A belt drive on the side of a robot's shoulder needs a cover that keeps fingers out and flux off the belt.

Datum: the casting's flat rim, with the origin on the joint's axis and x toward the motor. The rim's outline is a radius of 60 mm round the origin and one of 53 mm round x 100, joined by hollow bends of 50 mm radius centred at x 55, y ±97. M4 threads, 7.5 mm deep, wait at (0, ±53) and (110, ±45).

The belt stands 13.5 mm above the rim. It runs round a pulley of 28 mm radius at the origin and one of 15 mm at x 107, whose rim stands 14.5 mm up. Reducer screws stand 3 mm up, within 45 mm of the origin: M3 heads of 5.5 mm on a circle of 84 mm, every 30° from 15° off x.

There is no load but knocks in handling and transport. It comes off for belt service, so screw heads must not catch sleeves or cables. We build 300 a year.

Knocks, flux and a curved outline point to a tough plastic shell, and 300 a year for several years can carry a simple mould. I choose ABS in a two-plate tool, so every surface must release along one direction.

The shell is 18 mm high with a 2.5 mm roof, which leaves 2 mm over the belt and 1 mm over the small pulley's rim. Its side leans in slightly for the first 9 mm, then slopes to the top with rounded edges, so that a knock glances off. The foot follows the rim's outline exactly.

The four screws sit in notches open to the side. That sinks their heads without a slide in the mould. Each head bears on 4 mm of solid plastic, and an M4 × 10 screw then reaches 6 mm into the casting. Inside, a wall of about 2.5 mm closes each notch off from the belt. These walls stay clear of the reducer screws: at (0, ±53) they reach in to 44.85 mm from the origin at the heads' height, but midway between two heads, 5.6 mm from each.

The part in CadQuery (millimetres):

```python
"""Shoulder cover."""

from math import acos, atan2, cos, hypot, pi, sin
import cadquery as cq

SIDES = (1, -1)
COVER_WALL = 2.5
CLEAR = {2.5: 2.9, 3: 3.4, 4: 4.5, 5: 5.5, 6: 6.6, 10: 11}


def both(*points):
    """Each point and its mirror image across the x axis."""
    return [(x, s * y) for x, y in points for s in SIDES]


def wrap(circles, height, inset=0.0):
    """The outline drawn taut, anticlockwise, round circles (x, y, r); a negative r is a hollow bend."""
    rounds = [(x, y, r - inset, r > 0) for x, y, r in circles]
    normals = [
        atan2(yb - ya, xb - xa) - acos((ra - rb) / hypot(xb - xa, yb - ya))
        for (xa, ya, ra, _), (xb, yb, rb, _) in zip(rounds, rounds[1:] + rounds[:1])
    ]
    arcs = []
    for k, (x, y, r, convex) in enumerate(rounds):
        sweep = (normals[k] - normals[k - 1]) % (2 * pi) - (0 if convex else 2 * pi)
        angles = [normals[k - 1] + sweep * t for t in (0, 0.5, 1)]
        arcs.append([(x + r * cos(a), y + r * sin(a)) for a in angles])
    outline = cq.Workplane("XY", origin=(0, 0, height)).moveTo(*arcs[0][0])
    for (_, middle, end), after in zip(arcs, arcs[1:] + arcs[:1]):
        outline = outline.threePointArc(middle, end).lineTo(*after[0])
    return outline.close().val()


def mirrored(half):
    """An outline from its circles below the x axis, listed toward +x."""
    return half + [(x, -y, r) for x, y, r in reversed(half) if y]


def slab(circles, stations, radii=()):
    """A solid through one outline at stations (height, inset); radii round its edges, from the first station on."""
    solid = cq.Workplane(obj=cq.Solid.makeLoft([wrap(circles, h, inset) for h, inset in stations], True))
    for (h, _), r in reversed(list(zip(stations, radii))):
        if r:
            solid = solid.edges().filter(lambda e: abs(e.Center().z - h) < 1e-3).fillet(r)
    return solid


SHOULDER_COVER = 18
SHOULDER_LOBES = mirrored([(0, 0, 60), (55, -97, -50), (100, 0, 53)])  # from the joint's axis toward the motor
SHOULDER_SCREWS = both((0, 53), (110, 45))
SCREW_SIZE = 4
SCREW_SEAT = 4
NOTCH_WIDTH = 11.5


def notch(x, y, width, low, high):
    """A screw's recess, open toward the side."""
    out = 1 if y > 0 else -1
    circles = [(0, 0, width / 2), (0, out * 20, width / 2 + 1)]
    return slab(circles, [(low, 0), (high, -(high - low) * 0.06)]).translate((x, y, 0))


skin = slab(SHOULDER_LOBES, [(0, 0), (9, 0.5), (SHOULDER_COVER, 10)], radii=(0, 4, 3))
room = slab(SHOULDER_LOBES, [(-1, 2.45), (8, 2.95), (SHOULDER_COVER - COVER_WALL, 10.9)], radii=(0, 1.5, 1))

# Notches the skin for each screw, and walls the notch off inside.
for x, y in SHOULDER_SCREWS:
    skin = skin.cut(notch(x, y, NOTCH_WIDTH, SCREW_SEAT, 50))
    room = room.cut(notch(x, y, NOTCH_WIDTH + 4.2, -2, 50))

cover = skin.cut(room)

# The screw holes, with draft.
for x, y in SHOULDER_SCREWS:
    pin = cq.Solid.makeCone(
        CLEAR[SCREW_SIZE] / 2 + 0.2, CLEAR[SCREW_SIZE] / 2, SCREW_SEAT + 1, pnt=cq.Vector(x, y, -1)
    )
    cover = cover.cut(cq.Workplane(obj=pin))

result = cover
```
